In a robot's gripper this link swings one finger through 92.5°, driven at its root by a greased steel worm that stands between the two fingers. From the root pivot: the worm's axis passes 10 mm away, at right angles to the pivot (module 0.8, one start, 4 mm pitch radius); the finger's pivot is 38 mm away; both pivots are fixed sleeves of 3.5 mm diameter in a gap 5.2 mm wide; and a parallel link comes within 3.3 mm of the line through the pivots when the gripper is open. The worm stands upright; with the gripper open the link points away from it, 4° above level, and a crest of the worm's thread faces the root pivot. Closing swings the link down. At the motor's current limit the link may have to take the whole 0.79 N m alone. Play at the fingertip should be small. Five a year will do.

The worm's place sets the gear: 10 - 4 = 6 mm of pitch radius, or 15 teeth of module 0.8 on a full circle. The tooth force is 0.79 / 0.006 = 132 N. On one tooth 4.8 mm wide that means about 115 MPa, well beyond nylon, so link and teeth are one piece of phosphor bronze, which also runs well on greased steel.

Only seven teeth are cut, which keeps the worm in mesh over the whole swing. They are straight, to suit milling, and thinned by 0.08 mm.

The bar is 6.4 mm wide, which just passes the parallel link, and 4.8 mm thick, with 0.2 mm free on each side in its gap. In bending it sees 790 / 33 = 24 MPa. Both bores are reamed to 3.53 mm, so the sleeves have only 0.03 mm of play.

The model, in build123d:

```python
"""Right drive link."""

import math
from build123d import *

LINK_POSE = 4  # finger links above level
BACKLASH = 0.04
WORM_M = 0.8
SECTOR_TEETH = 15
WORM_WHEEL_TIP = 0.9
LINK_L = 38
LINK_W = 6.4
LINK_T = 4.8
SECTOR_SPAN, SECTOR_BACKLASH, SECTOR_ROOT = 7, 0.08, (0.54, 5.48)  # teeth of a drive link; the round foot of each gap, and its distance from the pivot
LINK_BORE = 3.53
ADD = Mode.ADD
CUT = Mode.SUBTRACT


def polar(centre, radius, angle):
    return centre[0] + radius * math.cos(math.radians(angle)), centre[1] + radius * math.sin(math.radians(angle))


def about(middle, half):
    return middle - half, middle + half


def outline(*corners, r=0):
    """A polygon. A corner's third number, or else r, rounds it."""
    with BuildSketch() as sketch:
        Polygon(*[c[:2] for c in corners], align=None)
        for c in corners:
            if radius := c[2] if len(c) > 2 else r:
                fillet(sketch.vertices().sort_by_distance((c[0], c[1], 0))[0], radius)
    return sketch.sketch


def discs(radius, *centres):
    with BuildSketch() as sketch:
        with Locations(*centres):
            Circle(radius)
    return sketch.sketch


def slot(a, b, width):
    with BuildSketch() as sketch:
        SlotCenterPoint(((a[0] + b[0]) / 2, (a[1] + b[1]) / 2), b, width)
    return sketch.sketch


def push(sketch, axis, span, mode=ADD, at=Location()):
    """Extrudes a sketch along an axis, over span. The sketch is drawn in the two other axes, in their order."""
    low, high = sorted(span)
    plane = Plane(at * {"x": Plane.YZ.offset(low), "y": Plane.XZ.offset(-high), "z": Plane.XY.offset(low)}[axis].location)
    extrude(plane * sketch, amount=high - low, dir=plane.z_dir, mode=mode)


def teeth(m, count, shift=0.0, backlash=BACKLASH, first=0.0, tip=1.0, root=1.25):
    """An involute wheel of 20 degrees, with a tooth at the angle first."""
    pitch, base = m * count / 2, m * count / 2 * math.cos(math.radians(20))
    outer, inner = pitch + m * (tip + shift), pitch - m * (root - shift)
    involute = lambda r: math.sqrt(max(r * r / base / base - 1, 0)) - math.acos(min(base / r, 1))
    half = lambda r: math.degrees((m * (math.pi / 2 + 2 * shift * math.tan(math.radians(20))) - backlash) / (2 * pitch) + involute(pitch) - involute(r))
    foot, edges = max(base, inner), []
    radii = (foot, 0.6 * foot + 0.4 * outer, outer)
    for k in range(count):
        a = first + k * 360 / count
        at = lambda r, side, a=a: Vector(polar((0, 0), r, a + side * half(r)))
        edges += [Edge.make_three_point_arc(*[at(r, side) for r in radii]) for side in (-1, 1)]
        edges += [Edge.make_line(at(outer, -1), at(outer, 1)), Edge.make_line(at(inner, 1), at(inner, -1, a + 360 / count))]
        edges += [Edge.make_line(at(inner, side), at(foot, side)) for side in (-1, 1) if foot > inner]
    return Face(Wire(edges))


FIRST_TEETH = [180 - LINK_POSE - k * 360 / SECTOR_TEETH for k in (1, 0.5)]  # of the left and the right drive link


def link_outline(tooth=None):
    """With tooth, the angle of the first tooth of the worm sector at its root. The teeth are straight, and thinned for the worm's lead."""
    body = slot((0, 0), (LINK_L, 0), LINK_W)
    if tooth is None:
        return body
    gaps = [tooth + (k - 0.5) * 360 / SECTOR_TEETH for k in range(SECTOR_SPAN + 1)]
    wheel = teeth(WORM_M, SECTOR_TEETH, backlash=SECTOR_BACKLASH, first=tooth, tip=WORM_WHEEL_TIP, root=SECTOR_TEETH / 2 - SECTOR_ROOT[1] / WORM_M)
    sector = outline((0, 0), *[polar((0, 0), LINK_L, a) for a in gaps]) & wheel
    return body + (sector - discs(SECTOR_ROOT[0], *[polar((0, 0), SECTOR_ROOT[1], a) for a in gaps]))


tooth = FIRST_TEETH[1]

with BuildPart() as link:
    push(link_outline(tooth), "z", about(0, LINK_T / 2))
    push(discs(LINK_BORE / 2, (0, 0), (LINK_L, 0)), "z", about(0, LINK_T), CUT)

result = link.part
```
